In each pole of a 250 A circuit breaker, this part joins a swinging contact arm to the moulded crossbar that moves all three poles. Sizes run from the crossbar's axis, with the contacts closed.

- Crossbar: a seat 14.5 mm wide at its floor, which lies 9.5 mm in front of the axis, with 2.5 mm corner radii. An M4 screw comes through 2 mm above the axis, into a square M4 weld nut on this part, 7 mm wide and 3.5 mm high.
- Arm: 10 mm wide, on a 4 mm pin 22 mm above the axis.
- Contact spring: 8.4 mm outside, 5.6 mm inside, centred 32.5 mm up, its seat 7.5 mm in front.
- Arm's heel: must stop 6.7 mm in front of the axis, 11.5 mm up.
- In the middle pole, drive links pass outside, 14.7 mm apart.
- Spring force: 56 N open, about 140 N when a fault throws the arm back. Links and arm together load the middle pin with up to about 450 N.
- Indoor air; 90,000 a year.

The arm needs a pin held on both sides, a spring seat and a heel stop, all in fixed relation. One U of 2 mm DC01 sheet gives all three, and 90,000 a year pays for a progressive die. It is zinc plated once the screw's nut is welded inside the web, over a 4.5 mm hole.

- The cheeks stand 10.4 mm apart, so the arm has 0.2 mm a side. Outside they measure 14.4 mm, which fits the crossbar's seat and passes between the links. The seat keeps them from turning about the screw, so one is enough.
- At 450 N each pin hole bears 28 MPa (450 / 2 / (4 × 2)), which soft steel carries.
- Two 4 mm pegs are pushed 0.8 mm out of the web. The upper one centres the spring; the lower one stops the heel. Neither needs an added piece.
- The web ends 37.5 mm above the axis, just past the spring's edge at 36.7 mm.
- The cheeks reach 5.5 mm behind the axis round the pin, but are cut back lower down, where they enter the seat.

The part in OpenSCAD (millimetres):

```openscad
// Carrier, drawn from the side: the crossbar's axis is the z axis, x points to the back and y up.

$fn = 96;

CARRIER_IN = 5.2;
CARRIER_WEB = -9.5;
CARRIER_SCREW = 2;
SPRING_SEAT = [3.2, 10.5];
CRANK = [0, 22];
TAIL_D = 4;
PLAY = 0.1;
SHEET = 2;
PEG = 0.8;
CARRIER_PEGS = [11.5, CRANK[1] + SPRING_SEAT[1]];  // stop for the arm's heel, seat of the contact spring

eps = 0.01;
arc_steps = 24;

function unit(v) = v / norm(v);

// The points of a corner p between its neighbours a and b, rounded to radius r.
function rounded(a, p, b, r) =
    r == 0 ? [p] :
    let (
        d = unit(p - a),
        e = unit(b - p),
        side = sign(cross(d, e)),
        turn = acos(d * e),
        centre = p + unit(e - d) * r / cos(turn / 2),
        start = atan2(d[1], d[0]) - side * 90
    )
    [for (i = [0 : arc_steps])
        let (t = start + side * turn * i / arc_steps)
        centre + r * [cos(t), sin(t)]];

// A plate's face from its corners [x, y, radius] and holes [x, y, diameter].
module outline(corners, holes = []) {
    n = len(corners);
    xy = [for (c = corners) [c[0], c[1]]];
    difference() {
        polygon([for (i = [0 : n - 1])
            each rounded(xy[(i + n - 1) % n], xy[i], xy[(i + 1) % n], corners[i][2])]);
        for (hole = holes)
            translate([hole[0], hole[1]])
                circle(d = hole[2]);
    }
}

// A long rectangle with rounded corners that starts at x and reaches half to each side.
module bend(x, half, radius) {
    offset(r = radius)
        translate([x + radius, radius - half])
            square([60 - 2 * radius, 2 * (half - radius)]);
}

// A sheet U with two like cheeks, cut to the 2D child: the web's outer face lies at x = web.
module channel(web, inside, thickness, radius = 1) {
    intersection() {
        rotate([90, 0, 0])
            linear_extrude(120, center = true)
                difference() {
                    bend(web, inside + thickness, radius + thickness);
                    bend(web + thickness, inside, radius);
                }
        linear_extrude(60, center = true)
            children();
    }
}

// A cylinder along x, from x on.
module rod_x(x, y, diameter, depth) {
    translate([x, y, 0])
        rotate([0, 90, 0])
            cylinder(d = diameter, h = depth);
}

module cheek() {
    outline([[-12, -5, 0], [-1, -5, 2], [-1, 11, 3], [5.5, 17.5, 4], [5.5, 26.5, 4], [-2, 37.5, 2], [-12, 37.5, 0]],
            holes = [[CRANK[0], CRANK[1], TAIL_D + PLAY]]);
}

module carrier() {
    difference() {
        union() {
            channel(CARRIER_WEB, CARRIER_IN, SHEET)
                cheek();
            // pegs that are pushed out of the web
            for (y = CARRIER_PEGS)
                rod_x(CARRIER_WEB + SHEET - eps, y, 4, PEG + eps);
        }
        rod_x(CARRIER_WEB - eps, CARRIER_SCREW, 4.5, SHEET + 2 * eps);
        // dents behind the pegs
        for (y = CARRIER_PEGS)
            rod_x(CARRIER_WEB - eps, y, 4, PEG + eps);
    }
}

carrier();
```
